The yoke joins an underwater arm to its vehicle: it swings up and down on a 12 mm cross pin and lets the arm slew on a 12 mm upright pin, each moved by a cylinder that pushes with up to 4.9 kN. From the upright pin at mid-height (x to port, y aft, z up, mm), the cross pin passes x 5, y 75, z 0, between cheeks 37.2 apart with two bushes of 16 mm outside and 1 mm flanges; the slew cylinder's rod eye turns on an upright 10 mm dowel at x 30, y 26.5, and the lift cylinder's on a cross dowel at y 84, z -39, both eyes being 12 mm wide, on 12 mm rods. At full stroke the slew rod points from its dowel to x -26.5, y -186, and the lift rod from its own to y 207.5, z 143. The arm's hoses pass the yoke on its starboard side. The arm's two plates lie 72.2 mm apart, with bushes of 16 mm outside and 5.8 mm flanges between them and the yoke. It works in seawater, 12 a year.

Four pins in two directions have to keep their places under 4.9 kN, so the yoke is one piece. At 12 a year it is milled from a 6061 block in four set-ups and anodised. A weldment would warp out of line.

The front is 60 mm high, which with its two flanges leaves 0.6 mm of play between the arm's plates. The tail is 35 mm wide and leaves 0.2 mm between the cheeks.

Each rod eye works in a slot 13 mm wide, so its dowel is held on both sides. The lift dowel has 22 mm of aluminium to bear on: 4,900 / (10 x 22) = 22 MPa. Its holes are reamed to 9.98 mm, and the press fit alone keeps the dowels in.

The top slopes down toward the tail and carries a tapped hole for a small zinc anode. The anode works only on bare metal, so its hole is plugged while the yoke is anodised, and so are the dowels' holes, which the film would narrow. Tumbling blunts the edges beside the hoses.

CAD program (CadQuery, mm):

```python
"""Yoke."""

import math
import cadquery as cq

SHOULDER = (-218, -425)
LINK_H = 60
LUG_PIN_D = 10
BUSH_D = 16
LUG_BORE = LUG_PIN_D - 0.02  # the press fit alone holds a rod eye's m6 dowel (ISO 2338) in its fork
LEVER = 40
SLEW_LEVER_ANGLE = 41.5
LIFT_LEVER_ANGLE = 13
LIFT_X = -213
LIFT_Y = -350
TAIL_W = 35
EYE_W = 12


def polar(radius, angle, z=0):
    return cq.Vector(radius * math.cos(math.radians(angle)), radius * math.sin(math.radians(angle)), z)


def outline(points):
    """A polygon with rounded corners; a third number gives a corner its own radius."""
    corners = [p[:2] for p in points]
    shape = cq.Sketch().polygon(corners + corners[:1])
    for x, y, *radius in points:
        if radius:
            shape = shape.vertices(cq.selectors.NearestToPointSelector((x, y, 0))).fillet(radius[0]).reset()
    return shape


TAIL = cq.Vector(LIFT_X - SHOULDER[0], LIFT_Y - SHOULDER[1], 0)
SLEW_LUG, SLEW_FORK, LIFT_FORK = polar(LEVER, SLEW_LEVER_ANGLE), 10, -11  # at full stroke the slew rod passes its fork's floor by 1.6 mm, the lift rod by 1.8
YOKE_NECK = SLEW_LUG.y + 12
YOKE_SLOPE = [cq.Vector(TAIL.x, YOKE_NECK + 8, LINK_H / 2), TAIL + cq.Vector(0, 0, 18)]

left, right = TAIL.x - TAIL_W / 2, TAIL.x + TAIL_W / 2
neck, lug = YOKE_NECK, SLEW_LUG.x + 12

yoke = (
    cq.Workplane("XY")
    .placeSketch(outline([(-20, -20, 19), (14, -20, 19), (lug, 18, 12), (lug, neck, 11), (right, neck), (right, neck + 8), (left, neck + 8), (left, neck - 4, 12), (-20, 10, 19)]))
    .extrude(LINK_H / 2, both=True)
)

# tail with the lift lever, drawn in (y, z)
lever_angle = LIFT_LEVER_ANGLE - 90
touch = math.degrees(math.acos((18 - 11) / LEVER))
pivot = cq.Vector(TAIL.y, 0, 0)
lift_lug = pivot + polar(LEVER, lever_angle)
near_top, near_end = pivot + polar(18, lever_angle - touch), lift_lug + polar(11, lever_angle - touch)
far_top, far_end = pivot + polar(18, lever_angle + touch), lift_lug + polar(11, lever_angle + touch)
lug_tip = lift_lug + polar(11, lever_angle)
shoulder = pivot + polar(18, 45)
corner_y = near_top.x + (near_end.x - near_top.x) * (-LINK_H / 2 - near_top.y) / (near_end.y - near_top.y)
tail = (
    cq.Workplane("YZ", origin=(left, 0, 0))
    .moveTo(neck, -LINK_H / 2)
    .lineTo(corner_y, -LINK_H / 2)
    .lineTo(near_end.x, near_end.y)
    .threePointArc((lug_tip.x, lug_tip.y), (far_end.x, far_end.y))
    .lineTo(far_top.x, far_top.y)
    .threePointArc((shoulder.x, shoulder.y), (TAIL.y, 18))
    .lineTo(neck + 8, LINK_H / 2)
    .lineTo(neck, LINK_H / 2)
    .close()
    .extrude(TAIL_W)
    .edges(cq.selectors.NearestToPointSelector((TAIL.x, corner_y, -LINK_H / 2)))
    .fillet(5.5)
)
yoke = yoke.union(tail)

# fork for the slew rod
yoke = yoke.cut(cq.Workplane("YZ", origin=(SLEW_FORK, 0, 0)).slot2D(2 * neck + 14, EYE_W + 1).extrude(LEVER))

# fork for the lift rod
yoke = yoke.cut(cq.Workplane("XY", origin=(TAIL.x, TAIL.y + 10, LIFT_FORK)).slot2D(64, EYE_W + 1, 90).extrude(-LINK_H))

# reamed bores for the bushes and lug pins
yoke = yoke.cut(
    cq.Workplane("XY", origin=(0, 0, -LINK_H / 2))
    .circle(BUSH_D / 2)
    .moveTo(SLEW_LUG.x, SLEW_LUG.y)
    .circle(LUG_BORE / 2)
    .extrude(LINK_H)
)
yoke = yoke.cut(
    cq.Workplane("YZ", origin=(left, 0, 0))
    .moveTo(TAIL.y, 0)
    .circle(BUSH_D / 2)
    .moveTo(lift_lug.x, lift_lug.y)
    .circle(LUG_BORE / 2)
    .extrude(TAIL_W)
)

# blind M4 hole for the anode, square to the slope
tap_d, tap_depth, core_d, core_depth = 4, 7.1, 3.3, 8.5
anode_plane = cq.Plane(
    origin=(YOKE_SLOPE[0] + YOKE_SLOPE[1]) * 0.5,
    xDir=cq.Vector(1, 0, 0),
    normal=YOKE_SLOPE[1] - YOKE_SLOPE[0],
)
anode_hole = (
    cq.Workplane(anode_plane)
    .polyline([
        (0, 0),
        (tap_d / 2, 0),
        (tap_d / 2, tap_depth),
        (core_d / 2, tap_depth),
        (core_d / 2, core_depth),
        (0, core_depth + 0.3 * core_d),
    ])
    .close()
    .revolve(360, (0, 0, 0), (0, 1, 0))
)

result = yoke.cut(anode_hole)
```
